We need a knee axle for a prosthesis that also houses the battery. Positions are across the knee, from its middle.

The aluminium frame's cheeks reach from 24.1 to 35.5 mm on each side. The outer cheek is bored 22.5 mm, the inner one 22.0. The axle is fixed in the frame. Needle rollers for a 22 mm shaft run directly on it, centred 13.5 mm either side, and together carry up to 13.3 kN as the knee bends.

The cell is 18.6 mm in diameter and 54 long. It goes in from the outer side, held by a foam pad, and its lead leaves at the inner side. Covers leave a room 26 mm wide and 3.5 deep outside each cheek. Sweat may reach the axle's ends. Make it for 4,000 knees a year.

Needles need a hard, ground track and sweat calls for stainless steel, so the axle is 420, turned and bored soft, hardened to 55 HRC and ground. Needles would prefer 58 HRC; their life has to be tested.

The two cheek bores let it slide in from the outer side. The 21.99 mm journal passes everything freely, and only the last 10 mm, at 22.57, is pressed into the 22.5 mm bore. A 25 mm collar, 1.5 thick, stops it against the cheek and stays inside the cover's room.

A 19 mm bore takes the cell and ends on a shoulder 24 mm past the middle. From there a 16 mm hole lets the lead out.

That leaves a 1.5 mm wall. Each side carries 6.65 kN over 16.3 mm, from needles to mid-cheek, which is 108 N m. With a section modulus of 462 mm³ the stress is 235 MPa, well below the yield of hardened 420.

CAD program (CadQuery, mm):

```python
"""Axle. Hollow: the cell lies in it."""

import cadquery as cq

CAP_SEAT_Y = 35.5
AXLE_D = 22
AXLE_SEAT = 22.5
CELL_END = 24
CELL_BORE = 19
AXLE = [
    (CELL_BORE / 2, -CAP_SEAT_Y - 1.5),
    (12.5 - 0.3, -CAP_SEAT_Y - 1.5),
    (12.5, -CAP_SEAT_Y - 1.5 + 0.3),
    (12.5, -CAP_SEAT_Y),
    (AXLE_SEAT / 2 + 0.035, -CAP_SEAT_Y),
    (AXLE_SEAT / 2 + 0.035, -25.2),
    (AXLE_D / 2 - 0.005, -24.4),
    (AXLE_D / 2 - 0.005, CAP_SEAT_Y - 0.8),
    (AXLE_D / 2 - 0.005 - 0.8, CAP_SEAT_Y),
    (8, CAP_SEAT_Y),
    (8, CELL_END),
    (CELL_BORE / 2, CELL_END),
]

result = cq.Workplane("XZ").polyline(AXLE).close().revolve(360, (0, 0, 0), (0, 1, 0))
```
